Where a drone's left wing plugs on, this rib lines the body's side. It locates the wing, locks it and holds the electrical socket.

Datum: the main joiner's axis on the seam face; x forward, y outboard, z up. A 12 mm tube passes at x = 0 and an 8 mm tube at x = -85. The rib lies in a recess, with its floor at y = -2, that follows the wing section from x = 92 to -100.

At x = 50 the wing's tongue, 14 wide and 4 thick, enters 24 mm; its M3 screw comes from below at y = -17. The socket sits at x = -42; it and the tongue are centred on z = 0. Its flange is 39.1 x 12.5 x 1, with its face at y = -3.35 and screws 33.3 apart, and it must float a little: its two bushes let it move 0.4 each way. Its back, a D of 27.5 x 10.7 with the wide side down, reaches 11 behind the flange. Behind the recess are openings of 43 x 16.5 for the socket and 19 x 14.5, from z = -5 to 9.5, for the tongue.

Lift is 34 N, and the tubes carry the bending. 300 a year.

A thin plate with a deep well, bosses and a tongue pocket would need a complicated mould. At 300 a year I sinter it in PA12.

The plate is 2 mm thick and follows the recess, so its back is glued to the body all round the openings. The tube holes are 12.3 and 8.3 mm, with chamfers to lead the tubes in. Between the chamfers, lift bears on the main hole with 34 N / (12 x 1.2 mm²) = 2.4 MPa.

The socket stands in a well whose floor lies 4.35 mm behind the seam. That puts the 1 mm flange's face at 3.35. The well leaves 0.6 mm round the flange for its float, and two 5 mm bosses take the screws.

The tongue slides into a pocket 14.6 wide and 4.6 high. The screw pulls it up against a roof 6 mm thick, which holds a melted-in M3 insert; the floor is cut away for the screw's head. Two windows, 21 x 16 mm, lie on either side of the pocket.

CAD program (CadQuery, mm):

```python
"""Left root rib, drawn in the drone's coordinates: the brief's datum lies at (-680, 160, 4), and the axes point the same way."""

import math
import cadquery as cq

FIT = 0.3                                  # in the holes and pockets of sintered and laser-cut pieces
EDGE = 3
ROOT_Y = 162
ROOT_LE = -549
WING_TE = -855
WING_THICK, WING_CAMBER = 0.12, 0.021
SPAR_Z = 4
JOINERS = {"main": (-680, 12, 800), "rear": (-765, 8, 520)}         # x, tube, length
ROOT_RIB, ROOT_RIB_X, ROOT_RIB_INSET = 2, (-588, -780), 3.9
LOCK_X = -630
LOCK_Y = 143
TONGUE = (14, 4)
PLUG_X, PLUG_FLANGE, PLUG_HOLES, PLUG_MATED = -722, (39.1, 12.5, 1), 33.3, 6.7
PLUG_CUT_OUT = (28.8, 11.8)
PLUG_ROOM = 0.6
PLUG_WALL = 1.2
PLUG_BOSS = (5, 6.5)
PLUG_FLOOR = PLUG_MATED / 2 + PLUG_FLANGE[2]
PLUG_WELL = [size + 2 * (PLUG_ROOM + PLUG_WALL) for size in PLUG_FLANGE[:2]]


def across(x, y, z):
    """The side view at y: x forward, z up, its normal toward -y."""
    return cq.Workplane("XZ", origin=(x, y, z))


def slab(xs, ys, zs):
    size = [abs(b - a) for a, b in (xs, ys, zs)]
    return cq.Workplane("XY", origin=(min(xs), min(ys), min(zs))).box(*size, centered=False)


def span(middle, size):
    return middle - size / 2, middle + size / 2


def bar(bottom, top, d):
    return cq.Workplane("XY", origin=(LOCK_X, LOCK_Y, bottom)).circle(d / 2).extrude(top - bottom)


def ordinate(s, chord, thick, camber, side):
    """Height of the upper (side 1) or lower (-1) skin at the share s of the chord: NACA four-digit thickness on a reflexed mean line."""
    half = 5 * thick * (0.2969 * math.sqrt(s) - 0.126 * s - 0.3516 * s ** 2 + 0.2843 * s ** 3 - 0.1036 * s ** 4) + s * EDGE / 2
    return 6.75 * camber * chord * s * (1 - s) ** 2 + side * half


def root_rib_outline(plane):
    chord, (front, rear) = ROOT_LE - WING_TE, ROOT_RIB_X
    xs = [front + (rear - front) * k / 6 for k in range(7)]
    upper, lower = (
        [(x, ordinate((ROOT_LE - x) / chord, chord, WING_THICK * chord, WING_CAMBER, side) - side * ROOT_RIB_INSET) for x in xs]
        for side in (1, -1)
    )
    return (
        plane
        .spline(upper)
        .spline(lower)
        .moveTo(*upper[0]).lineTo(*lower[0])
        .moveTo(*upper[-1]).lineTo(*lower[-1])
        .wire()
    )


def d_shell(width, height):
    """The keyed outline of a D-sub connector; width is measured over its round corners."""
    corner, flank = 2, 80
    return (
        cq.Sketch()
        .trapezoid(width + 2 * corner * (1 / math.tan(math.radians(flank / 2)) - 1), height, flank)
        .vertices()
        .fillet(corner)
    )


def root_rib(holes):
    """The fuselage's rib at the wing's root. Its connector is screwed to the floor of a well."""
    seam, (boss, boss_length) = ROOT_Y - ROOT_RIB, PLUG_BOSS

    rib = root_rib_outline(across(0, seam, 0)).extrude(ROOT_RIB)
    for (x, _, _), d in zip(JOINERS.values(), holes):
        rib = rib.cut(across(x, seam, SPAR_Z).circle(d / 2).extrude(ROOT_RIB))
    rib = rib.edges("%CIRCLE").chamfer(0.4)
    for x in (LOCK_X + 26, LOCK_X - 26):
        rib = rib.cut(across(x, seam, SPAR_Z + 1).rect(21, 16).extrude(ROOT_RIB).edges("|Y").fillet(6))

    well = across(PLUG_X, seam, SPAR_Z).rect(*PLUG_WELL).extrude(PLUG_FLOOR + 1.5).edges("|Y").fillet(2)
    bosses = (
        across(PLUG_X, seam, SPAR_Z)
        .rarray(PLUG_HOLES, 1, 2, 1)
        .circle(boss / 2)
        .extrude(PLUG_FLOOR + boss_length)
    )
    pocket = (
        across(PLUG_X, seam, SPAR_Z)
        .rect(*(size - 2 * PLUG_WALL for size in PLUG_WELL))
        .extrude(PLUG_FLOOR)
        .edges("|Y")
        .fillet(1.5)
    )
    cut_out = across(PLUG_X, seam, SPAR_Z).placeSketch(d_shell(*PLUG_CUT_OUT)).extrude(PLUG_FLOOR + boss_length)
    screws = (
        across(PLUG_X, seam, SPAR_Z)
        .rarray(PLUG_HOLES, 1, 2, 1)
        .circle(0.85)
        .extrude(PLUG_FLOOR + boss_length)
    )
    return rib.union(well).union(bosses).cut(pocket).cut(cut_out).cut(screws)


def make_left_root_rib():
    face = ROOT_Y - ROOT_RIB
    return (
        root_rib([d + FIT for _, d, _ in JOINERS.values()])
        .union(slab(span(LOCK_X, TONGUE[0] + 4), (LOCK_Y - 6, face - 1), (SPAR_Z - 4, SPAR_Z + 8)))
        .cut(slab(span(LOCK_X, TONGUE[0] + 2 * FIT), (LOCK_Y - 8, face + 1), (SPAR_Z - TONGUE[1] / 2 - 0.6, SPAR_Z + TONGUE[1] / 2 + 0.02)))
        .cut(bar(-10, 20, 3.4))
        .cut(bar(-10, SPAR_Z, 6.5))
        .cut(bar(SPAR_Z + 4, 20, 4))       # M3 insert
    )


result = make_left_root_rib()
```
